Just behind the nose of a milling spindle, a rotating ring must keep chips from the front bearing and grease inside, while it passes the bearing's preload and 5 kN of cutter thrust. From the spindle's shoulder, 128.57 mm across, the bearing's cone begins at 14 mm, with a face from 100 to 125 mm in diameter, and the spindle between is ground to the cone's seat, 100.025 mm across (m5). A stationary cap surrounds it: its opening is 129.5 mm up to 1 mm below the shoulder, then widens to a chamber of 144 mm; speed is at most 502 rpm, and 60 rings are used a year.

The ring is a spacer and a seal in one. A flange 142 mm across and 5 mm thick turns in the cap's chamber with 1 mm of air at its rim and 1 mm below. It overlaps the 129.5 mm opening by about 6 mm all round, so a chip has to turn outward and back before it reaches the bearing, and nothing rubs.

Above the flange a 114 mm hub runs on to the full 14 mm and meets the bearing's cone within its 125 mm face. Thrust of 5 kN on roughly 2,000 mm² is 2.5 N/mm², so plain C45 will do.

It is turned from a slice of tube, with a 100.05 mm bore. Both end faces are ground parallel, because any error there would tilt the preloaded bearing.

CAD program (build123d, mm):

```python
"""Slinger."""

from build123d import *

NOSE_BEARING = (100, 150, 32, 24)
RUNNING = 0.05  # added to the bearing's 100 mm for the ring's bore, so that it slides on to the spindle
NOSE_Z = -102
NOSE_LENGTH = 46
NOSE_BEARING_Z = -42
SLINGER_D = 142
SLINGER_THICK = 5
SLINGER_HUB = 114


def turned(outside, inside=0, start=0, edge=0.5, root=0):
    """Half section from steps of (diameter, where it ends); a groove adds the radius of its corners. Inside is a bore or steps.

    Outer corners are broken by edge, shoulders rounded by root; a groove of radius 0 keeps its sharp edges for a circlip."""
    def stairs(steps):
        ends = [start] + [step[1] for step in steps]
        return [(Vector(d / 2, z), *radius) for k, (d, _, *radius) in enumerate(steps) if ends[k] != ends[k + 1] for z in ends[k:k + 2]]

    rim = stairs(outside) + stairs(inside if isinstance(inside, list) else [(inside, outside[-1][1])])[::-1]
    corners, rounded, points = [corner for corner, *_ in rim], [corner for corner in rim if any(corner[1:])], []
    sharp = [corner.Y for corner, *radius in rim if radius == [0]]
    for before, corner, after in zip(corners[-1:] + corners, corners, corners[1:] + corners[:1]):
        come, go = corner - before, after - corner
        outer, room = come.cross(go).Z > 0, min(come.length, go.length)
        if edge and corner.X and outer and room > 3 * edge and corner.Y not in sharp:
            points += [corner - come.normalized() * edge, corner + go.normalized() * edge]
        else:
            points.append(corner)
        if root and not outer and (corner,) in rim and room > root + edge:
            rounded.append((corner, root))
    with BuildSketch(Plane.XZ) as section:
        Polygon(*points, align=None)
        for corner, radius in rounded:
            fillet(section.vertices().sort_by_distance(corner)[0], radius)
    return section.sketch


with BuildPart() as slinger:
    revolve(turned([(SLINGER_D, SLINGER_THICK), (SLINGER_HUB, NOSE_BEARING_Z - NOSE_Z - NOSE_LENGTH)], NOSE_BEARING[0] + RUNNING), Axis.Z)

result = slinger.part
```
